- Long side member in the base frame of a small outdoor robot. Datum: the middle of its centre line.
- Front: meets a 25.4 mm square nose member 335.8 mm ahead, at an inside angle of 99.5 degrees.
- Rear: ends 335.8 mm behind, in a plane square to the robot's centre line, to which this member lies at 9.5 degrees. A forked plate with a 25.6 mm opening straddles the end.
- Inner face: two hollow cross members, 168.3 mm ahead and 165.6 mm behind.
- Outer face: a hollow outrigger tube, 67.7 mm ahead.
- These three hollow neighbours must breathe into this member while they are joined to it.
- A flat deck lies on top.
- Worst load: 225 N upward, 235 mm ahead of the outrigger joint.
- Outdoors, wet. 800 a year.

The nose and cross members are 25.4 mm square, so the same outside size gives flush joints and a flat seat for the deck. I take square tube with a 2 mm wall in 6063-T6, which welds well and is sold in this size. Its section modulus is about 1,355 mm3. At the outrigger joint the load gives 225 N x 235 mm / 1,355 = 39 MPa, against roughly 65 MPa that the alloy keeps beside a weld.

The saw shapes both ends. The front is mitred at 40.25 degrees, half of what the 99.5 degree corner leaves, and the rear at 9.5 degrees.

Three 3 mm holes, each through one wall, let the cross members and the outrigger vent while they are welded. They sit at mid-height, where vertical bending stresses the wall least.

The part in OpenSCAD (millimetres):

```openscad
// Side rail.

$fn = 96;

TUBE = 25.4;
TUBE_WALL = 2;
NOSE_X = -720;
TAPER = 9.5;
RAIL_END_X = -45;
RAIL_CORNER = 1;
VENT_D = 3;
MITRE = (90 - TAPER) / 2;
BULKHEAD_X = -202;
CROSS_RAIL_X = [-540, BULKHEAD_X - TUBE / 2 + 4];  // front, rear
SIDE_END_X = -445;

RAIL_START_X = NOSE_X + TUBE / 2;
RAIL_MIDDLE_X = (RAIL_START_X + RAIL_END_X) / 2;
RAIL_LENGTH = (RAIL_END_X - RAIL_START_X) / cos(TAPER);  // length on the centre line


// Holes through which cross rails and side tube breathe into a side rail while they are welded.
module rail_vents(reach = 8) {
    tubes = [[CROSS_RAIL_X[0], -1], [CROSS_RAIL_X[1], -1], [SIDE_END_X, 1]];  // x, side of the rail
    for (tube = tubes) {
        x = (tube[0] - RAIL_MIDDLE_X + tube[1] * TUBE / 2 * sin(TAPER)) / cos(TAPER);
        translate([x, tube[1] * TUBE / 2, 0])
            rotate([90, 0, 0])
                cylinder(d = VENT_D, h = 2 * reach, center = true);
    }
}


// A point on the mitred end of a rail, at y across it.
function mitre_point(end_x, mitre, y) = [end_x + y * tan(mitre), y];


// A square tube of the base frame along x, mitred at both ends.
module make_rail(length, left_mitre, right_mitre) {
    intersection() {
        rotate([90, 0, 90])
            linear_extrude(length + 2 * TUBE, center = true)
                difference() {
                    offset(r = RAIL_CORNER)
                        square(TUBE - 2 * RAIL_CORNER, center = true);
                    square(TUBE - 2 * TUBE_WALL, center = true);
                }
        linear_extrude(2 * TUBE, center = true)
            polygon([
                mitre_point(-length / 2, left_mitre, -TUBE),
                mitre_point(length / 2, right_mitre, -TUBE),
                mitre_point(length / 2, right_mitre, TUBE),
                mitre_point(-length / 2, left_mitre, TUBE)
            ]);
    }
}


difference() {
    make_rail(RAIL_LENGTH, -MITRE, TAPER);
    rail_vents();
}
```
